Two adjustable props help to carry the loading column, from a cross member near the floor up to the underside of the load lock. We're after the rod between the two eyes of each prop. Both props use the same rod, so that makes 24 a year.

The eyes' centres are 505 mm apart. The eyes are bought rod ends with male right-hand M12 threads, which run from 22 to 54 mm from the eye's centre. Each has a lock nut, 18 mm across flats and 6 mm high, that tightens against the rod. Fitters must be able to lengthen or shorten the prop by 3 mm at each end.

One prop leans 16° from vertical, the other 6°. The column with its pump and gates is estimated at 120 kg. Assume that one prop may carry all of it: 120 × 9.81 / cos 16° = 1.2 kN in compression. It's in plain view in a dry laboratory.

With 1.2 kN in compression, the first question is buckling. A 25 mm aluminium bar, pinned over 505 mm, holds π² × 69,000 × 19,200 / 505² = 51 kN, so steel isn't needed. I take 6061-T6 round bar, faced, chamfered and tapped in the lathe. It is polished because it is seen, and needs no paint.

The ends decide the diameter. A lock nut of 18 mm across flats measures 20.8 mm over its corners. After a 2 mm chamfer the 25 mm bar keeps a 21 mm end face, so the nut bears fully.

The rod is 440 mm long, which puts each nut's seat 32.5 mm from its eye. The M12 thread then enters by 21.5 mm. Turned out by 3 mm it still holds over 18.5 mm, or 1.5 diameters, which suits aluminium. Turned in by 3 mm it reaches 24.5 mm, and the holes are 35 mm deep, so it never touches bottom.

CAD program (CadQuery, mm):

```python
"""Strut."""

import cadquery as cq

STRUT_D = 25
STRUT_LENGTH = 440

result = (
    cq.Workplane("XY")
    .circle(STRUT_D / 2)
    .extrude(STRUT_LENGTH)
    .edges("%CIRCLE")
    .chamfer(2)
    .faces("<Z")
    .workplane()
    .hole(12, 35)
    .faces(">Z")
    .workplane()
    .hole(12, 35)
)
```
